- Closes the rear of a robot arm's elbow housing, over a motor's end and a cable bundle. 300 a year.
- Datum: the housing's flat rear face, at the height of the elbow axis, on the centre line.
- The face is 104 mm wide and runs from 57 below to 75.5 above the datum, with corners of about 27 mm radius. A 1 mm gasket lies on it, squeezed to 0.8.
- M5 threads, 14 deep, at 39 mm to each side, 44 below and 59 above.
- The motor's end, Ø38, stands 21 mm out of the face, 26 below the datum. Cables cross above it, up to 20 mm out.
- The elbow turns about a crosswise axis 40 mm in front of the face. A fixed wall lies 95 mm from that axis.
- Cleanroom air, daily wiping, slight suction inside. No arm loads.

The cover needs depth for motor and cables, yet its corners must swing past a wall 95 mm from the elbow axis. A box would hit it, so I make a dome: 39 mm high, shrinking from 104 × 132.5 mm at the joint to 78 × 62 mm at the crown. Its furthest points stay about 88 mm from the axis.

Sand-cast A356 gives this shape from a cheap pattern at 300 a year. Walls are 3.3 to 4.5 mm, thinnest on the upper slope, thinning to about 3 at the edges of the scallops. The joint face is milled flat for the gasket, and the paint wipes clean.

The four corners are scalloped down to screw seats 12 mm above the joint. M5 × 25 screws, each on a 1 mm washer, then reach 11 mm into the housing, and a straight key gets to every head. Solid metal round each hole carries the clamping force to the gasket. The scallop walls lean back 3°, so the pattern draws there. Inside, a mouth no wider than the hollow is 10.5 mm above the joint, 47.5 mm to each side, would leave the left and right walls without draft, and they would drag on the sand. So the rough casting's mouth is 0.7 mm wider on each side. Over 12.5 mm of height, machining stock included, that leans these walls about 3°. On straight walls 0.22 mm would give the usual 1°, but these curve outward a little between the sections, which would use up that draft near the mouth.

CAD program (build123d, mm):

```python
"""Elbow cover. z = 0 is its joint face, which the gasket holds 0.8 mm off the housing's face; +z points away from the housing, +y up, and y = 0 is the elbow axis' height."""

import math
from collections import namedtuple
from functools import cache
from build123d import *

STOCK = 2  # machining allowance
DRAFT = 1
LEAD_IN = 0.5
PITCH = {3: 0.5, 4: 0.7, 5: 0.8, 6: 1, 8: 1.25, 12: 1}  # M12 is the fine thread, M12 x 1
CLEARANCE = {3: 3.4, 4: 4.5, 5: 5.5, 6: 6.6, 8: 9}
ELBOW_COVER_SCREWS = [(x, z) for x in (-39, 39) for z in (-44, 59)]
ELBOW_COVER = [(0, 52, 75.5, -57, 26.5), (12, 51.5, 70, -56, 26), (24, 50, 58, -53, 23), (33, 47, 43, -47, 18), (39, 39, 26, -36, 12)]  # height, half width, top, bottom, corner
ELBOW_COVER_SEAT, ELBOW_COVER_SCALLOP = 12, 8
PAD_CORNER = 6.5


def side(name, x=0, y=0, z=0):
    """The plane through a point that faces "+X", "-X" and so on, upright as seen from there."""
    normal = Vector(*((name[1] == axis) * int(name[0] + "1") for axis in "XYZ"))
    return Plane((x, y, z), Vector(0, name[1] == "Z", name[1] != "Z").cross(normal), normal)


Cut = namedtuple("Cut", "kind plane spots d depth rise")
CENTRE = [(0, 0)]


def faced(plane, size, at=(0, 0), rise=STOCK):
    return Cut("face", plane, [at], size, 0, rise)


def bored(plane, d, depth, spots=CENTRE, rise=0):
    """A clearance bore, counterbore or spot face."""
    return Cut("bore", plane, spots, d, depth, rise)


def drilled(plane, spots, d, depth, rise=0):
    return Cut("drill", plane, spots, d, depth, rise)


def cut_section(cut):
    """Half the section of a round feature: (radius, height) from its top to its floor."""
    top, floor = cut.rise, -cut.depth
    if cut.kind == "ring":
        return [(cut.d[1] / 2, top), (cut.d[0] / 2, top), (cut.d[0] / 2, floor), (cut.d[1] / 2, floor)]
    r = cut.d / 2
    if cut.kind == "seat":
        return [(0, 0), (r + LEAD_IN, 0), (r, -LEAD_IN), (r, floor), (0, floor)]
    if cut.kind == "tap":
        core, end = (cut.d - PITCH[cut.d]) / 2, floor - 3 * PITCH[cut.d]
        return [(0, top), (r, top), (r, floor), (core, floor), (core, end), (0, end - core * math.tan(math.radians(20)))]
    return [(0, top), (r, top), (r, floor), (0, floor - 0.6 * r * (cut.kind == "dimple"))]


def machine(cuts):
    """Takes the features out of the part that is being built."""
    for cut in cuts:
        with Locations(cut.plane), Locations(*cut.spots):
            if cut.kind in ("face", "flat"):
                Box(*cut.d, cut.rise + 1, align=ON_PLANE, mode=Mode.SUBTRACT)
            elif cut.kind == "pad":
                add(block(*((-size / 2, size / 2) for size in cut.d), (0, cut.rise), PAD_CORNER), mode=Mode.SUBTRACT)
            else:
                add(revolved(tuple(cut_section(cut))), mode=Mode.SUBTRACT)


ON_PLANE = (Align.CENTER, Align.CENTER, Align.MIN)


def chamfered(profile):
    """A profile of (radius, z), where a third number is a chamfer at that corner."""
    points = []
    for before, (r, z, *size), after in zip([profile[-1], *profile], profile, [*profile[1:], profile[0]]):
        ways = [Vector(p[0] - r, p[1] - z).normalized() for p in (before, after)]
        points += [(r + way.X * size[0], z + way.Y * size[0]) for way in ways] if size else [(r, z)]
    return points


@cache
def revolved(profile):
    with BuildPart() as body:
        with BuildSketch(Plane.XZ):
            Polygon(*chamfered(profile), align=None)
        revolve(axis=Axis.Z)
    return body.part


def block(x, y, z, corner=0, along=Axis.Z):
    """A block between two values of each coordinate, with the edges along one axis rounded."""
    with BuildPart() as body:
        with Locations([(sum(x) / 2, sum(y) / 2, sum(z) / 2)]):
            Box(*(abs(b - a) for a, b in (x, y, z)))
        if corner:
            fillet(body.edges().filter_by(along) if along else body.edges(), corner)
    return body.part


def elbow_outline(half, top, bottom, corner, inset=0):
    with BuildSketch() as sketch:
        with Locations((0, (top + bottom) / 2)):
            RectangleRounded(2 * (half - inset), top - bottom - 2 * inset, corner - inset)
    return sketch.sketch


def cover_cuts(casting, screws, m, seat, spot):
    box = casting.bounding_box()
    top = side("+Z", z=seat)
    return [
        faced(side("-Z"), (box.size.X + 6, box.size.Y + 6), (-box.center().X, box.center().Y)),
        bored(top, spot, 0, screws, box.max.Z - seat),
        drilled(side("-Z"), [(-x, y) for x, y in screws], CLEARANCE[m], seat),
    ]


@cache
def elbow_cover_skin():
    with BuildPart() as skin:
        for height, *section in ELBOW_COVER:
            with BuildSketch(Plane.XY.offset(height or -STOCK)):
                add(elbow_outline(*section))
        loft()
        with BuildSketch(Plane.XY.offset(ELBOW_COVER_SEAT + 1.5)):  # the corners are scalloped over the screws
            with Locations(*[(x + math.copysign(20, x), y + math.copysign(20, y)) for x, y in ELBOW_COVER_SCREWS]):
                RectangleRounded(40 + 2 * ELBOW_COVER_SCALLOP, 40 + 2 * ELBOW_COVER_SCALLOP, ELBOW_COVER_SCALLOP)
        extrude(amount=ELBOW_COVER[-1][0], taper=-3 * DRAFT, mode=Mode.SUBTRACT)
    return skin.part


@cache
def elbow_cover_casting():
    with BuildPart() as casting:
        add(elbow_cover_skin())
        with BuildPart(mode=Mode.SUBTRACT):
            for k, (height, *section) in enumerate(ELBOW_COVER):
                with BuildSketch(Plane.XY.offset(height - k - 0.5 if k else -STOCK - 1)):
                    add(elbow_outline(*section, 4.5 - k / 2 if k else 3.75))  # wider at the mouth, for draft on the side walls
            loft()
            with Locations(Plane.XY.offset(-STOCK - 1)), Locations(*ELBOW_COVER_SCREWS):
                Cone(13, 14.5, ELBOW_COVER[-1][0], align=ON_PLANE, mode=Mode.SUBTRACT)
    return casting.part


def elbow_cover_cuts():
    return cover_cuts(elbow_cover_casting(), ELBOW_COVER_SCREWS, 5, ELBOW_COVER_SEAT, 12)


casting = elbow_cover_casting()
cuts = elbow_cover_cuts()

with BuildPart() as piece:
    add(casting)
    machine(cuts)

result = piece.part
```
